Two rows of vertical hangers carry the rails of an overhead hoist. Each facing pair has to be held at a fixed distance, so that a sideways push on one rail is shared by both hangers.

- The hangers are 80 mm square, and their facing sides are 4,300 mm apart.
- The member joins them level, with its centre 4,600 mm above the floor.
- The hoist passes below, and its highest point is at 4,525 mm. The left hanger ends at 4,830 mm.
- Allow 2 kN of push or pull along the member, a tenth of the loaded hoist's weight.
- The hall air is damp and corrosive.

We build 12 hoists a year with three of these members each, so 36.

Over 4.3 m, buckling and sag matter more than plain strength. A 60 × 60 × 5 square tube in S355 buckles at nearly 60 kN as a pin-ended strut, against the 2 kN asked. Under its own weight it sags about 3 mm.

Its underside is at 4,570 mm, which leaves 45 mm over the hoist, so that sag is harmless. A deeper section on the same centre would eat into the gap.

The piece is sawn square to 4,300 mm and welded between the hangers' flat faces, which close its ends against the mist. A 10 mm hole in the middle of the underside vents the tube during welding and drains it at the lowest point of the sag. Paint follows welding.

The part in CadQuery (millimetres):

```python
"""Portal tie."""

import cadquery as cq


class Tube:
    def __init__(self, w, h, wall, r):
        self.w, self.h, self.wall, self.r = w, h, wall, r


OUTRIGGER = Tube(60, 60, 5, 8)
HANGER = Tube(80, 80, 5, 8)
VENT_D = 10  # vents and drains of closed hollows
HANGER_X = 2190


def hollow(tube, length):
    """A rectangular hollow section."""
    bore = (
        cq.Workplane("XY")
        .box(length, tube.w - 2 * tube.wall, tube.h - 2 * tube.wall)
        .edges("|X")
        .fillet(tube.r - tube.wall)
    )
    return cq.Workplane("XY").box(length, tube.w, tube.h).edges("|X").fillet(tube.r).cut(bore)


vent = (
    cq.Workplane("XY", origin=(0, 0, -OUTRIGGER.h / 2))
    .circle(VENT_D / 2)
    .extrude(OUTRIGGER.wall)
)

piece = hollow(OUTRIGGER, 2 * HANGER_X - HANGER.w).cut(vent)

result = piece
```
